A disperser's head slides on two upright 16 mm rods. On the left rod it needs a housing for two guide bushes and for the screw that locks the height. Datum: the rod's axis and the housing's top end.

The bushes are 17 mm long, one in each end, and press into 20 mm H7 seats. A steel web 6.35 mm thick supports it from the front. Its edge is 15.9 mm from the axis and runs from 25.5 to 85.5 mm below the top.

The lock screw points at the rod from the left, square to the web, 8.5 mm below the top. It turns in a bought M8 weld nut, 14 mm across flats, with a pilot 10.45 mm in diameter and 0.9 mm high. Tightened, it pushes the nut outwards with 940 N.

The rods are 355 mm long between their end brackets, and the head must travel at least 260 mm. Solvent splashes are likely. 400 a year.

Bushes, web and lock all centre on the rod, so this is a turned sleeve. S235 takes the welds for web and nut, and powder coat protects the outside.

The outside diameter is 31.75 mm, which meets the web's edge at 15.9 mm. The length is 93 mm: it gives 355 − 93 = 262 mm of travel and covers the whole web. A 20 mm bore runs right through, so both bush seats share one axis. The welds for nut and web lie over the seats and can pull them by more than H7's 0.021 mm, so the bore is reamed to size after welding.

The nut needs a flat seat. A flat 13.5 mm from the axis, over the top 20 mm, is 16.7 mm wide and holds the nut's 16.2 mm corners. It leaves 3.5 mm of wall. A 10.5 mm hole, 8.5 mm from the end, centres the nut's pilot and lets the screw through.

The lock's force passes round to the far side of the bush through the two side walls, which are 5.9 mm thick. Chamfers of 0.5 mm help the bushes in.

The part in OpenSCAD (millimetres):

```openscad
// Lock sleeve. z = 0 is its bottom end; the brief's datum, the top end, is at z = SLEEVE_L.
// The lock is on the -X side and the web on the -Y side.

$fn = 96;

SLEEVE_D = 31.75;
SLEEVE_L = 93;
BUSH_SEAT = 20;
BUSH_L = 17;
LOCK_DOWN = BUSH_L / 2;
LOCK_FLAT = 13.5;
LOCK_FLAT_L = 20;
PILOT_D = 10.5;
CHAMFER = 0.5;
eps = 0.01;

module make_sleeve(seat) {
    ri = seat / 2;
    ro = SLEEVE_D / 2;
    rotate_extrude()
        polygon([
            [ri + CHAMFER, 0],
            [ro - CHAMFER, 0],
            [ro, CHAMFER],
            [ro, SLEEVE_L - CHAMFER],
            [ro - CHAMFER, SLEEVE_L],
            [ri + CHAMFER, SLEEVE_L],
            [ri, SLEEVE_L - CHAMFER],
            [ri, CHAMFER]
        ]);
}

difference() {
    make_sleeve(BUSH_SEAT);
    translate([-LOCK_FLAT - SLEEVE_D, -SLEEVE_D / 2, SLEEVE_L - LOCK_FLAT_L])
        cube([SLEEVE_D, SLEEVE_D, LOCK_FLAT_L + eps]);
    translate([0, 0, SLEEVE_L - LOCK_DOWN])
        rotate([0, -90, 0])
            cylinder(d = PILOT_D, h = SLEEVE_D);
}
```
